Two fixed posts of a gripper hang from this plate, which sits under the front of a pneumatic cylinder. The datum is the rod's axis and the plate's underside.

- Cylinder: 29 square, with a boss 11 across and 1.5 high, and M5 threads at (9.9, 9.9) and (−9.9, −9.9).
- Posts: at x = ±37.5, 8 wide in x and 15 in y. Each has a key 5.42 wide and 1 high, with round ends centred at y = ±4, and M4 threads at the same centres. They must stand square to within about 0.6°.
- A yoke 22 across, its rim chamfered by 0.5, rises from below. It must land on a rubber washer, 16 × 10 × 3, whose free face lies 2 below the datum.
- A later motor needs M3 clearance at x = ±15.5, y = −15.5, 0 and 15.5.
- Each post pushes or pulls with 60 N.
- 1,000 a year, indoors.

Everything that must be true to the rod is on one face or goes right through, so all of that can be machined from below in one set-up. The laser first cuts the outline from 4 mm aluminium 6061-T6: a 44 mm square with a bar 83 × 15 across it for the posts. The inner corners have a 3 mm radius. Where the arm narrows to 15 mm, 60 N × 12.5 mm gives about 19 MPa.

An 11.05 mm bore centres the plate on the boss. The keyways are 5.5 wide and 1.2 deep. Their 0.08 mm of play lets a post turn by 0.08 / 8 rad, or 0.6°, and leaves room for the anodising. But each flank of key and keyway may be off by 0.015 mm, so the play can reach 0.08 + 4 × 0.015 = 0.14 mm and the turn 1.0°, which misses the 0.6°. So a straight bar must be held across the front faces of both posts, 3 to 10 mm below the plate and with the yoke down, while their screws are tightened.

The washer is glued into a seat 1 mm deep, which leaves 2 mm of it standing out. M5 button screws hold the plate, and spot faces 0.3 mm deep sink their domed heads so that the yoke's chamfered rim stays about 0.4 mm off them.

The part in CadQuery (millimetres):

```python
"""Base plate. The underside, at z = 0, has the keyways, the buffer's seat and two spot faces."""

import cadquery as cq

BOSS_D = 11
MOUNT_SQUARE = 19.8  # two M5 threads on its diagonal, at both ends
NEMA17_SQUARE = 31
M3_CLEAR, M4_CLEAR, M5_CLEAR = 3.2, 4.3, 5.3  # ISO 273 fine
BASE_W, BASE_T, BASE_CORNER_R, BASE_ROOT_R, BASE_END_R = 44, 4, 2, 3, 0.5
PILOT_D = BOSS_D + 0.05  # centres the plate on the cylinder's boss
BUFFER_D = 16
BUFFER_SEAT_D, BUFFER_SEAT_DEPTH = BUFFER_D + 0.1, 1
SPOT_FACE_D, SPOT_FACE_DEPTH = 10, 0.3  # on its buffer the yoke stays 0.4 off the heads of the base screws
KEYWAY_W = 5.5
KEYWAY_DEPTH = 1.2
C_X = 37.5
BAR_W, BAR_DEPTH = 8, 15  # section of the posts
POST_SCREW_PITCH = 8
EDGE, LEAD_IN = 0.2, 0.3  # broken edges; chamfers of seats


def diagonal(square, way=1):
    """Two opposite corners of a square pattern."""
    return [(s * square / 2, s * way * square / 2) for s in (-1, 1)]


MOUNT_HOLES = diagonal(MOUNT_SQUARE)
POST_HOLES = [(s * C_X, t * POST_SCREW_PITCH / 2) for s in (1, -1) for t in (-1, 1)]
SPARE_HOLES = [(s * NEMA17_SQUARE / 2, t * NEMA17_SQUARE / 2) for s in (1, -1) for t in (-1, 0, 1)]
BASE_HOLES = [(MOUNT_HOLES, M5_CLEAR), (POST_HOLES, M4_CLEAR), (SPARE_HOLES, M3_CLEAR)]


def is_root(edge):
    """Whether the edge stands in a corner between the square and the bar."""
    c = edge.Center()
    return abs(abs(c.x) - BASE_W / 2) < 1e-3 and abs(abs(c.y) - BAR_DEPTH / 2) < 1e-3


bar = cq.Workplane("XY").rect(2 * C_X + BAR_W, BAR_DEPTH).extrude(BASE_T).edges("|Z").fillet(BASE_END_R)
plate = (
    cq.Workplane("XY")
    .rect(BASE_W, BASE_W)
    .extrude(BASE_T)
    .edges("|Z")
    .fillet(BASE_CORNER_R)
    .union(bar)
    .edges("|Z")
    .filter(is_root)
    .fillet(BASE_ROOT_R)
    .faces(">Z")
    .edges()
    .chamfer(EDGE)
)

# a post's keyway runs round both screws, along y
keyways = (
    cq.Workplane("XY")
    .pushPoints([(s * C_X, 0) for s in (1, -1)])
    .slot2D(POST_SCREW_PITCH + KEYWAY_W, KEYWAY_W, 90)
    .extrude(KEYWAY_DEPTH)
)
buffer_seat = cq.Workplane("XY").circle(BUFFER_SEAT_D / 2).extrude(BUFFER_SEAT_DEPTH)
plate = plate.cut(keyways).cut(buffer_seat)
mouths = plate.faces("<Z").val().innerWires()
plate = plate.newObject([edge for mouth in mouths for edge in mouth.Edges()]).chamfer(EDGE)

spot_faces = cq.Workplane("XY").pushPoints(MOUNT_HOLES).circle(SPOT_FACE_D / 2).extrude(SPOT_FACE_DEPTH)
plate = (
    plate.cut(spot_faces)
    .faces(">Z")
    .workplane(origin=(0, 0, BASE_T))
    .cskHole(PILOT_D, PILOT_D + 2 * LEAD_IN, 90)
)
for holes, diameter in BASE_HOLES:
    plate = plate.faces(">Z").workplane(origin=(0, 0, BASE_T)).pushPoints(holes).hole(diameter)

result = plate
```
